A wind turbine's head turns endlessly on its mast, and three sliding contacts bring its three-phase current down. Design the fixed contact ring; at three per turbine we need 60,000 a year.

- It sits on an insulating sleeve, 23.8 mm outside, with a bore of at least 17.5 mm. A slit 6.2 mm wide, flared to 7 mm at the sleeve's outside and open to the top, leads into the bore at each ring.
- Rings stand at a pitch of 12 mm, with 3 mm between live parts.
- Its brush is 8 mm wide along the axis and presses with 2.9 N.
- Its lead, 3.3 mm² of copper and 4.6 mm over the insulation, goes down inside the sleeve, 5.5 mm from the axis. The other two pass at 120° to it.
- At assembly a circlip of 33 mm inside drops over the rings.

Current is 12.4 A at rating, 30 A in steady braking and 50 A for seconds. In a breeze only 0.08 N·m turns the head, so brush drag matters.

The ring must carry 30 A, hold still on its sleeve and take a soldered lead inside it. I make all that one piece, pressed and sintered in bronze, which conducts and wears well under a brush. Pressing forms the inner lug and its eye at no extra cost, and only the brush track is ground.

At 9 mm wide the ring gives the brush 0.5 mm to spare on each side and leaves the 3 mm gap to the next. Outside it is 30 mm, which passes the circlip. A small track also keeps drag down: with a friction of 0.2, three brushes take 3 × 0.2 × 2.9 N × 15 mm = 26 N·mm of the 80 available.

The 3 mm wall gives 27 mm² of section, or 1.1 A/mm² at 30 A.

The lug is 6 mm wide and drops into the sleeve's slit, so it also keys the ring. Epoxy fills the 0.1 mm of play round the sleeve and keeps the ring from rocking or lifting. Its 2.8 mm eye lies 5.5 mm from the axis, straight above the lead, and the lug stays 4.2 mm clear of the other two leads.

CAD program (CadQuery, mm):

```python
"""Slip ring. The lug keys it to the sleeve and takes the lead in its eye"""

import math
import cadquery as cq

RING_D = 30
RING_BORE = 24
RING_W = 9
LUG_R, LUG_W, LUG_HOLE = 5.5, 6, 2.8  # solder eye inside each ring

slip = (
    cq.Workplane("XY")
    .circle(RING_D / 2)
    .circle(RING_BORE / 2)
    .extrude(RING_W)
    .moveTo(LUG_R, -LUG_W / 2)
    .rect(RING_BORE / 2 - LUG_R + 1, LUG_W, centered=False)
    .extrude(RING_W)
    .moveTo(LUG_R, 0)
    .circle(LUG_W / 2)
    .extrude(RING_W)
)

# corners where the lug meets the bore
slip = (
    slip.edges("|Z")
    .filter(lambda e: math.isclose(math.hypot(e.Center().x, e.Center().y), RING_BORE / 2, abs_tol=1e-4))
    .fillet(0.4)
)

result = slip.moveTo(LUG_R, 0).circle(LUG_HOLE / 2).cutThruAll()
```
